- Closes the middle of a disc tool magazine from the front and keeps chips and coolant mist off an air cylinder and sensors. It is taken off when a pot is exchanged.
- Frame: x right, y rearward from the pot mouths, z up from the disc's axis, in mm.
- Four fixed steel posts end at y = -13.1, at x = ±70, z = 99 and z = -178. Each has an M6 thread in its end.
- The cylinder behind reaches forward to y = -4.1.
- Round the outside turn 24 pots. Their number tabs begin at a radius of 255 and must be readable from the front; 70 mm cutters come in to a radius of 271.5.
- No load except a hand leaning on it. The temperature may vary by 25 K.
- Quantity: 400 a year.

This is a plain disc in front of moving parts, so I cut it on a CNC router from 5 mm ABS sheet. A laser would melt the edge and give off toxic fumes. It needs no bend, paint or mould, and at about 1 kg one person lifts it off easily.

The radius is 253 mm. That covers as much as possible while the pots' number tabs, which begin at 255 mm, stay in sight. The passing cutters are 18.5 mm away. Behind the sheet, 9 mm remain to the cylinder.

ABS grows more than the steel that carries it. Over 25 K the 310 mm diagonal between posts gains about 310 × 70·10⁻⁶ × 25 = 0.54 mm on the steel. The four holes are therefore 8.6 mm wide, round steel sleeves of 8 mm, which gives 0.6 mm across the diagonal. The sleeves are 0.2 mm longer than the sheet is thick, so the screws clamp steel, and the plastic is free to move and doesn't creep.

The model, in FreeCAD:

```python
"""Centre cover.

Here x is right, y is up from the disc's axis (the brief's z), and z is forward
from the rear face, which lies on the posts' ends at the brief's y = -13.1.
"""

import FreeCAD as App
import Part
from FreeCAD import Vector

CENTRE_R, CENTRE_T = 253, 5
COVER_SLEEVE = (6.2, 8, CENTRE_T + 0.2)  # takes the screw's load, and lets the plastic grow
STANDOFF_XZ = [(x, z) for x in (-70, 70) for z in (99, -178)]


def bore(shape, places, d, depth):
    holes = [Part.makeCylinder(d / 2, depth, place - Vector(0, 0, depth)) for place in places]
    return shape.cut(holes)


cover = Part.makeCylinder(CENTRE_R, CENTRE_T)
cover = bore(cover, [Vector(x, y, CENTRE_T) for x, y in STANDOFF_XZ], COVER_SLEEVE[1] + 0.6, CENTRE_T)

result = cover
Part.show(result)
```
